- Carries a cam roller and passes its push to a coil spring, once a stride for three million strides.
- Datum: the roller's axis; the spring lies behind it.
- Guide: a greased, anodised aluminium channel, 18 × 18 mm, closed on all four sides. Stroke 6.9 mm.
- Roller: 16 mm diameter, 7.8 mm wide, on a hardened pin 7 mm in diameter and 16 mm long, across the channel.
- Cam: 6 mm thick, in the roller's plane. At rest its axis is 22 mm ahead of the roller's, and it touches the roller at 14 mm radius.
- Spring: 17 mm outside, 10.6 mm inside, its end 11.5 mm behind the roller's axis. It must stay centred.
- Load: up to 561 N along the channel, and 214 N across it at the roller.
- Quantity: 2,000 a year.

The piece slides at every step, so it is acetal, which runs well on greased aluminium. It is milled from flat bar.

The body is 17.8 mm square, with 0.2 mm of play in the channel. It reaches 5.5 mm ahead of the roller's axis and 11.5 mm behind, so the 214 N side force falls within its guided length and doesn't tip it.

A slot 8.2 mm wide holds the 7.8 mm roller and lets the cam in. It ends 0.6 mm behind the roller, which leaves a 2.9 mm bridge under the spring. The cheeks are 4.8 mm thick. The two loads together are 600 N, and the pin bears on 3.9 mm of each cheek: 600 / (2 × 7 × 3.9) = 11 MPa.

The cross hole is reamed 0.08 mm under the pin, which is pressed in. The channel's walls keep it from creeping out, so it needs no clip. A spigot, 10 mm in diameter and 7 mm long, centres the spring.

The part in CadQuery (millimetres):

```python
"""Carriage. z runs toward the spring, x along the roller's pin."""

import cadquery as cq

SLIDE_PLAY = 0.2
CHANNEL_W = 18
ROLLER_D, ROLLER_W, ROLLER_PIN, ROLLER_PLAY, ROLLER_TIGHT = 16, 7.8, (7, 16), 0.4, 0.08  # RSTO5; the channel shuts its pin in at both ends
CARRIAGE_NOSE, CARRIAGE_BACK, CARRIAGE_CORNER, FORK_CLEAR = 5.5, 11.5, 1, 0.6  # ahead of and behind the roller's axis
SPIGOT_D = 10
SPIGOT_L = 7

carriage = (
    cq.Workplane("XY", origin=(0, 0, -CARRIAGE_NOSE))
    .rect(CHANNEL_W - SLIDE_PLAY, CHANNEL_W - SLIDE_PLAY)
    .extrude(CARRIAGE_NOSE + CARRIAGE_BACK)
    .edges("|Z")
    .fillet(CARRIAGE_CORNER)
)

spigot = cq.Workplane("XY", origin=(0, 0, CARRIAGE_BACK)).circle(SPIGOT_D / 2).extrude(SPIGOT_L)

fork = (
    cq.Workplane("XY", origin=(0, 0, ROLLER_D / 2 + FORK_CLEAR))
    .rect(ROLLER_W + ROLLER_PLAY, CHANNEL_W)
    .extrude(-CHANNEL_W)
)

pin_hole = (
    cq.Workplane("YZ")
    .circle((ROLLER_PIN[0] - ROLLER_TIGHT) / 2)
    .extrude(CHANNEL_W, both=True)
)

result = carriage.union(spigot).cut(fork).cut(pin_hole)
```
